This piece closes the back of an MPO plug and carries its tail case; 100,000 a year, -40 to 85 °C. Distances run forward from the housing's rear end, in mm.

The housing's room is 7.51 x 3.51 there, both held within ±0.05, narrows 0.5° a side, and has side windows 2.4 high from 11.9 to 13.9. A round bore along its middle, 4.73 there, makes way for the large coil. The room's wall is only 0.47 thick: never wedge it.

A coil, 4.3 outside and 3.3 inside, pushes back at 4.9. A spacer, 4.4 wide from 13.1 and 7 wide from 14.2, must stop after 1.3 back. Two 1.1 coils, 4.87 off axis in 1.3 bores that housing and sleeve share, push back at 2.6. A sleeve, bore 9.74 x 5.9, ends at 2.4 and must stop after 2.6 back.

The case starts at -1.7: end wall 1.2, opening 5.8 x 3.8, inside 8.8 x 5.6. Tug and springs total 63 N. Twelve fibres pass in a 1.8 bundle.

Everything here pushes or pulls backwards, so the piece hooks itself into the housing's windows and the springs keep the hooks seated. It is moulded in PBT-GF30.

The two arms are 1 x 3 mm and 7.0 mm long to the hook. They bend 0.40 mm on the way in: 1.5 x 1 x 0.40 / 7.0² = 1.2% strain. Their tips end at 12.9, where they stop the spacer.

The pilot follows the housing's taper with 0.05 mm of play a side. Its width and height are held within ±0.05 mm, so that it does not load the thin wall.

A flange of 11.2 x 7.6 mm stops the sleeve. Two pegs, 1.1 mm in diameter, reach to the small coils, and a 3.2 mm spigot centres the large one. Behind, a 5.6 x 3.4 mm stem and a 7.8 x 5.2 mm collar hold the case.

The round fibre tunnel widens from 2.2 mm towards the rear, so one slide can form it.

The part in CadQuery (millimetres):

```python
"""Spring push. x = 0 is the flange's rear face, 1.7 behind the housing's rear end; x runs forward."""

from math import radians, tan
import cadquery as cq

LENGTH = 60
DRAFT = 0.5
PLAY = 0.1  # a side, between mouldings
CORNER_R = 0.3
MT_L = 8
SHOULDER_L = 2
SHOULDER_H = 3
RIB_W = 7
SPACER_L = 2.6
SPACER_NECK_L = 1.1
SPIGOT_D = 3.2
SPIGOT_L = 0.8
NOSE_W = 8.44
FERRULE_OUT = 1
HOUSING_L = 22.7
ROOM_W = RIB_W + 2 * PLAY
ROOM_H = SHOULDER_H + 2 * PLAY
SNAP_X = 11.9
SNAP_H = 2.4
FLOAT = 1.3
STROKE = 2.6
FLANGE_L, FLANGE_W, FLANGE_H, FLANGE_CHAMFER = 1.5, 11.2, 7.6, 1.2
SEAT_X, PILOT_LEAD, TUNNEL_D = 6.6, 0.3, 2.2
PILOT_PLAY = 0.05  # a side, in the housing; the sizes of pilot and room may each stray by as much, so it is never tight
PEG_IN = 0.2  # how far the pegs reach into the sleeve at rest
ARM_T, ARM_H, ARM_RELIEF = 1, 3, 0.25
HOOK, HOOK_H, HOOK_LAND = 0.45, SNAP_H - 2 * PLAY, 0.3
STEM_W, STEM_H, COLLAR_L, COLLAR_W, COLLAR_H = 5.6, 3.4, 1.8, 7.8, 5.2
CASE_L = 34.6
WALL = 1.2
RETURN_D = 1.1
FERRULE_X = LENGTH - MT_L
HOUSING_X = LENGTH - FERRULE_OUT - HOUSING_L
SPACER_X = FERRULE_X - SPACER_L
RETURN_Y = (NOSE_W + RETURN_D) / 2 + PLAY
STEP_X = FERRULE_X + SHOULDER_L - PLAY - HOUSING_X
STEM_L = WALL + PLAY


def across(x, plane="YZ"):
    """The workplane across the plug at x; "ZY" faces backwards."""
    return cq.Workplane(plane, origin=(x, 0, 0))


def rounded(width, height, radius):
    """A rectangle with rounded corners."""
    return cq.Sketch().rect(width, height).vertices().fillet(radius)


def push_tunnel():
    """The fibres' way through the spring push."""
    return (
        across(SEAT_X + SPIGOT_L, "ZY")
        .circle(TUNNEL_D / 2)
        .extrude(SEAT_X + SPIGOT_L + STEM_L + COLLAR_L, taper=-DRAFT)
    )


tunnel, catch, tip = push_tunnel(), HOUSING_X + SNAP_X - CASE_L, SPACER_X + SPACER_NECK_L - FLOAT - CASE_L
outer, inner, root = ROOM_W / 2, ROOM_W / 2 - ARM_T, SEAT_X - PILOT_LEAD
wider = 2 * ((HOUSING_X + STEP_X - CASE_L - SEAT_X) * tan(radians(DRAFT)) - PILOT_PLAY)

# pilot, a slip fit in the taper of the housing's room
pilot = (
    across(SEAT_X, "ZY")
    .placeSketch(rounded(ROOM_H + wider, ROOM_W + wider, CORNER_R + PLAY - PILOT_PLAY))
    .extrude(SEAT_X - FLANGE_L, taper=-DRAFT)
    .faces(">X")
    .edges()
    .chamfer(PILOT_LEAD)
)

flange = across(0).rect(FLANGE_W, FLANGE_H).extrude(FLANGE_L).edges("|X").chamfer(FLANGE_CHAMFER)

# pegs behind the sleeve springs
pegs = (
    across(FLANGE_L)
    .pushPoints([(-RETURN_Y, 0), (RETURN_Y, 0)])
    .circle(RETURN_D / 2)
    .extrude(STROKE + PEG_IN)
)

# spigot for the spring
spigot = across(root).circle(SPIGOT_D / 2).extrude(PILOT_LEAD + SPIGOT_L)

# snap arms; their tips clear the spring as they bend, and stop the spacer
arm = (
    cq.Workplane("XY", origin=(0, 0, -ARM_H / 2))
    .polyline([(root, 0), (SEAT_X, 0), (SEAT_X, inner), (catch, inner), (tip, inner + ARM_RELIEF), (tip, outer), (root, outer)])
    .close()
    .extrude(ARM_H)
    .edges(cq.selectors.NearestToPointSelector((SEAT_X, inner, 0)))
    .fillet(CORNER_R)
)

# hooks
hook = (
    cq.Workplane("XY", origin=(0, 0, -HOOK_H / 2))
    .polyline([(catch, outer), (tip, outer), (catch + HOOK_LAND, outer + HOOK), (catch, outer + HOOK)])
    .close()
    .extrude(HOOK_H)
)
arm = arm.union(hook)

# stem and collar, round which the case closes
stem = across(-STEM_L).placeSketch(rounded(STEM_W, STEM_H, CORNER_R)).extrude(STEM_L)
collar = across(-STEM_L - COLLAR_L).placeSketch(rounded(COLLAR_W, COLLAR_H, CORNER_R)).extrude(COLLAR_L)

push = (
    pilot.union(flange)
    .union(pegs)
    .union(spigot)
    .union(arm)
    .union(arm.mirror("XZ"))
    .union(stem)
    .union(collar)
    .cut(tunnel)
)

result = push
```
